The outer tube of a solar tracker's tilt strut guides the ram and keeps rain off the lead screw. It takes no thrust.

Datum: the foot, which a 35.7 mm boss enters, and the screw's axis. Four M4 screws at each end, 24.5 mm to the sides and 14.5 mm fore and aft, reach up to 10.6 mm in. The ram is 50 x 24 mm. Shoes on its broad sides are 41.4 mm wide and reach 17.8 mm from the axis. With the ram in, its eye stops 326 mm above the foot; guide and wiper take 6.5 mm below that.

The motor's side passes 25 mm in front of the axis. Two end switches sit on that face, with M3 screws 7 mm either side of the middle, 126.2 and 302.3 mm up. When the strut lies flat, the opposite side rests on two rubber buffers. Air must follow the ram, through a self-adhesive membrane 12 mm across that keeps rain out. 2,000 a year.

The section is the same from end to end, so I extrude it in 6063-T6, saw it to 318.6 mm and anodise it. That length leaves 7.3 mm under the ram's eye for guide and wiper.

The outside is 62 x 42 mm, which stays 4 mm clear of the motor. Each inner corner holds a screw port, a 3.3 mm hole that comes with the extrusion. It only needs tapping M4, 13 mm deep at each end, so no long flange or tie rod is needed.

The ports also guide the ram: they stand 41.8 mm apart, 0.2 mm a side more than the shoes. The broad faces are 36 mm apart inside, again with 0.2 mm a side.

The broad walls are 3 mm thick, which gives the end switches' M3 screws six turns of thread. The narrow walls carry no threads and are 2 mm.

A 5 mm breather hole sits near the foot, on the face that looks down when the strut lies flat, so rain does not stand on it. With the strut fully out that face looks 9 degrees upward, so the membrane must cover the hole.

CAD program (OpenSCAD, mm):

```openscad
// Actuator tube.

$fn = 96;
eps = 0.01;

TILT_MOST = 85;
// tilt axis
PIVOT_Y = -235;
PIVOT_Z = 375;
// lower eye of the actuator
FOOT_PIN_Y = -105;
FOOT_PIN_Z = 325;
// upper eye of the actuator, from the tilt axis: along the tilting panel and square to it
ROD_PIN_U = 512;
ROD_PIN_W = 0;
CASE_WIDTH = 62;
DECK_TOP = 41;
DECK_BOSS = 60;
DECK_GAP = 0.4;
TUBE_FOOT = DECK_TOP + DECK_GAP;
TUBE_DEPTH = 42;
TUBE_WALL = 2;
TUBE_FACE = 3;
TUBE_TOP = 360;
// lets the air follow the push tube
BREATHER_AT = [15, 52];
BREATHER_D = 5;
PORTS = [for (x = [-24.5, 24.5], y = [-14.5, 14.5]) [x, y]];
PORT_THREAD = 13;
MAGNET_AT = 105;
REED_HOLES = [[-7, 3.1], [7, 3.1]];
REED_CAPSULE = -4;
REED_BEYOND = 4.5;
PITCH = 0.7;  // M4, ISO 261 coarse

function turned(point, angle) = [
    point.x * cos(angle) - point.y * sin(angle),
    point.x * sin(angle) + point.y * cos(angle)
];

// Length between the actuator's pins at that tilt.
function strut(tilt) =
    norm(turned([ROD_PIN_U, ROD_PIN_W], tilt) + [PIVOT_Y - FOOT_PIN_Y, PIVOT_Z - FOOT_PIN_Z]);

SHUT_LENGTH = strut(0);
OPEN_LENGTH = strut(TILT_MOST);
STROKE = OPEN_LENGTH - SHUT_LENGTH;
REEDS_Z = [
    for (end = [[0, -1], [round(STROKE * 10) / 10, 1]])
        DECK_BOSS + MAGNET_AT + end[0] + end[1] * (REED_BEYOND + REED_CAPSULE)
];
REED_SCREWS = [
    for (i = [0, 1], hole = REED_HOLES)
        [hole.x, REEDS_Z[i] + [1, -1][i] * hole.y - TUBE_FOOT]
];

module pad(width, height, r) {
    offset(r = r)
        square([width - 2 * r, height - 2 * r], center = true);
}

module holes(d, at, start, end) {
    for (point = at)
        translate([point.x, point.y, start])
            cylinder(d = d, h = end - start);
}

// A screw port in each corner; the broad faces are thick enough for the end switches' threads.
module actuator_profile() {
    difference() {
        pad(CASE_WIDTH, TUBE_DEPTH, 5);
        difference() {
            square([CASE_WIDTH - 2 * TUBE_WALL, TUBE_DEPTH - 2 * TUBE_FACE], center = true);
            for (port = PORTS)
                translate([port.x + 2.4 * sign(port.x), port.y + 2.4 * sign(port.y)])
                    pad(12, 12, 3.6);
        }
        for (port = PORTS)
            translate(port)
                circle(d = 4 - PITCH);
    }
}

length = TUBE_TOP - TUBE_FOOT;

difference() {
    linear_extrude(height = length)
        actuator_profile();
    holes(4, PORTS, -eps, PORT_THREAD);
    holes(4, PORTS, length - PORT_THREAD, length + eps);
    rotate([90, 0, 0]) {
        holes(BREATHER_D, [[BREATHER_AT.x, BREATHER_AT.y - TUBE_FOOT]], -30, 0);
        holes(3, REED_SCREWS, 0, 30);
    }
}
```
